- 300 a year, two per robot.
- The part sits between a sliding carriage's cross plate and two size 35 rail blocks.
- Datum: above the rail's centreline, at the carriage's middle.
- Blocks: centres 66 mm ahead and behind; each 70 mm wide, its steel body 80 mm long, with four M8 threads on a 50 mm square, 13 mm deep.
- Cross plate: 50.8 mm thick along the rail, standing on the part's middle. Its upright arm starts 41 mm to the inner side of the centreline.
- Load: 18 kN downward at the robot's peak.
- Both blocks on both sides must lie in one plane, or the rails bind.

Two blocks have to act as one long, flat foot under a plate that only touches the middle. The pad is laser cut from S235, so that it can be welded to the carriage. It is then faced to 18 mm and drilled together with its partner in one setting, because welding would spoil a face cut earlier.

It is 212 × 70 mm, just covering the blocks' steel bodies, and stays 6 mm off the upright arm.

Half the load, 9 kN, travels from the cross plate's edge to a block's centre, 41 mm away: 9,000 × 41/(70 × 18²/6) = 98 MPa.

Eight 9 mm holes take M8 screws. The nearest rows are 41 mm from the middle, which leaves 9 mm between screw heads and cross plate. With 30 mm screws, 12 mm of thread engages in the blocks.

The part in FreeCAD (millimetres):

```python
"""Reach pad. Its origin lies over the rail."""

import FreeCAD as App
import Part
from FreeCAD import Vector

BLOCK_W = 70
BLOCK_HOLES = 50
SADDLE_T = 18  # thickness, once faced on the blocks' side
REACH_BLOCKS, REACH_PAD = (-66, 66), (-106, 106)  # along the rail, from the carriage's middle
CLEAR = {3: 3.4, 4: 4.5, 5: 5.5, 6: 6.6, 8: 9, 10: 11, 12: 13.5}


def grid(xs, ys):
    return [(x, y) for x in xs for y in ys]


def both(size, middle=0):
    return middle - size, middle + size


def block_holes(along=0, across=0):
    return grid(both(BLOCK_HOLES / 2, along), both(BLOCK_HOLES / 2, across))


def rectangle(length, width, thickness, radius):
    """A plate with rounded corners, lying on z = 0."""
    plate = Part.makeBox(length, width, thickness, Vector(-length / 2, -width / 2, 0))
    corners = [e for e in plate.Edges if e.BoundBox.ZLength > thickness / 2]
    return plate.makeFillet(radius, corners)


def through(diameter, spots):
    return [Part.makeCylinder(diameter / 2, SADDLE_T + 2, Vector(x, y, -1)) for x, y in spots]


PAD_BOLTS = [spot for x in REACH_BLOCKS for spot in block_holes(x)]

pad = rectangle(REACH_PAD[1] - REACH_PAD[0], BLOCK_W, SADDLE_T, 4)
result = pad.cut(through(CLEAR[8], PAD_BOLTS))
Part.show(result)
```
